Design the frame that closes the top edge of a shaken water tank and carries the sample rack and lid, about 15 kg together.

From the tank's middle, in mm:
- Tank edge: 368 x 320 outside, 1.5 thick, open at the top. It presses into a soft gasket bonded under your part
- Four corner posts below, with M5 threads at (±177,±169) and (±193,±153), screwed from above
- Rack plate above, spanning x ±195 and y -172 to 190, on 1 mm washers, with M4 screws coming down at (±186,±115)
- A window guard hangs below the front edge on M3 screws from above, at x -58, 0, 58, y -177

The cups and a shelf that steadies them hang through the middle, within x ±165 and y -148 to 94. Expect steam, splashes at 80 °C and hands on every edge. The orbit is 10 mm across (5 mm radius) at 300 rpm; the yearly need is 200.

Two faces matter here: the lower one seals on a thin tank edge, the upper one carries the rack just 1 mm away. Ground 6061 tooling plate, 10 mm thick, brings both flat, so only outline, mouth and holes are milled.

The mouth is 348 x 304 mm with 6 mm corners. It clears cups and shelf, and covers the tank's edge by 6.5 to 8.5 mm on the inside, which backs the gasket and turns splashes back.

Outside it is 417 x 370 mm with cut corners, enough to reach past the post screws. The side bars are 34.5 mm wide. The rack's load enters them 38 mm from the nearest post screws, measured along the bar, so they hardly bend.

The rack plate passes over the post screws, so all screws from above are countersunk flush. The rack's M4 threads are cut straight into the plate. Every edge of outline and mouth is broken by 0.3 mm, as hands meet them during cleaning.

The part in CadQuery (millimetres):

```python
"""Top rim."""

import cadquery as cq

EDGE_BREAK = 0.3  # on cut edges that a hand meets
CLEAR = {3: 3.4, 4: 4.5, 5: 5.5, 6: 6.6, 8: 9}
SINK = {3: 6.8, 4: 9, 5: 11.2, 6: 13.5}


def grid(xs, ys):
    return [(x, y) for y in ys for x in xs]


def both(v):
    return -v, v


FRAME_W = 408
FRAME_D = 360
POST_HOLES = [(27, 11), (11, 27)]
POST_BOLTS = [p for u, v in POST_HOLES for p in grid(both(FRAME_W / 2 - u), both(FRAME_D / 2 - v))]
GUARD_BOLTS = grid((-58, 0, 58), (-177,))
RIM_W, RIM_D, RIM_BEVEL, RIM_T, MOUTH_W, MOUTH_D = 417, 370, 21.5, 10, 348, 304
RACK_BOLTS = grid(both(186), both(115))


def sunk(body, d, at):
    """Clearance holes, countersunk for ISO 10642."""
    return body.pushPoints(at).cskHole(CLEAR[d], SINK[d], 90)


mouth = cq.Workplane("XY").rect(MOUTH_W, MOUTH_D).extrude(RIM_T).edges("|Z").fillet(6)

p = (
    cq.Workplane("XY")
    .rect(RIM_W, RIM_D)
    .extrude(RIM_T)
    .edges("|Z")
    .chamfer(RIM_BEVEL)
    .cut(mouth)
    .faces("|Z")
    .edges()
    .chamfer(EDGE_BREAK)
    .faces(">Z")
    .workplane(origin=(0, 0, RIM_T))
)
p = sunk(p, 5, POST_BOLTS)
p = sunk(p, 3, GUARD_BOLTS)
p = p.pushPoints(RACK_BOLTS).hole(4)

result = p
```
